A rover's hand picks up stones with two geared fingers. Each finger is a 6 mm plate, and this part gives it a gripping surface with depth. Origin: the finger's pivot; y runs along the finger, x toward the other finger, whose grip meets this one at x = 16.

- Depth: 46 mm along the pivot axis, with the finger plate on one end face.
- Plate holes, 3.4 mm: (−13, 31), (−12.5, 51), (6, 72).
- Grip tip: 12 mm long, ending at y = 80, lined with 2 mm rubber.
- Behind the tip, a hollow that draws a stone of up to 2 kg back against the palm. Two 24 mm wide rubber linings go in it.
- The palm's deck, 23 mm in radius round the pivot, must be cleared over 60° of swing.
- Tip force 47 N. Dry sand; two a year, one per finger.

I make this a solid hooked block in PA12, printed from powder. The same piece turned over fits the other finger, so one shape serves both.

The tip face stands at x = 13.9, which leaves room for the 2 mm rubber and 0.1 mm to the middle. Behind it the inner face slopes back to x = −8 and then runs straight toward the palm. These two faces are 28 and 25 mm long, so each takes a 24 mm lining, and the slope pushes a stone inward as the fingers close.

The corner nearest the pivot is 26.2 mm from it and swings 3 mm clear of the palm's deck. The neck is 10 mm thick; 47 N on a 24 mm lever bends it to about 1.5 MPa, which is little for nylon. Three 2.3 mm holes run right through, so tapping screws can enter from either end.

The model, in FreeCAD:

```python
"""Jaw. Turned over, it fits the other finger."""

import FreeCAD as App
import Part
from FreeCAD import Vector

SMALL = dict(proud=7)
GRIP_Z = 16
FINGER_MODULE = 2
FINGER_TEETH = 16
FINGER_L = 80
JAW_TIP = 12
PAD_T = 2
FINGER_X = FINGER_MODULE * FINGER_TEETH / 2
FINGER_Z = GRIP_Z + SMALL["proud"]
JAW_H, JAW_X = 2 * FINGER_Z, FINGER_X - PAD_T - 0.1
JAW = [(-8, 25), (-8, 50), (JAW_X, FINGER_L - JAW_TIP), (JAW_X, FINGER_L), (3, FINGER_L), (-18, 55), (-18, 25)]  # hooked, so that the jaws draw a stone against the palm
JAW_SCREWS = [(-13, 31), (-12.5, 51), (6, 72)]

outline = Part.makePolygon([Vector(x, y, -JAW_H / 2) for x, y in JAW + JAW[:1]])
jaw = Part.Face(outline).extrude(Vector(0, 0, JAW_H))
jaw = jaw.cut([Part.makeCylinder(2.3 / 2, JAW_H, Vector(x, y, -JAW_H / 2)) for x, y in JAW_SCREWS])

result = jaw
Part.show(result)
```
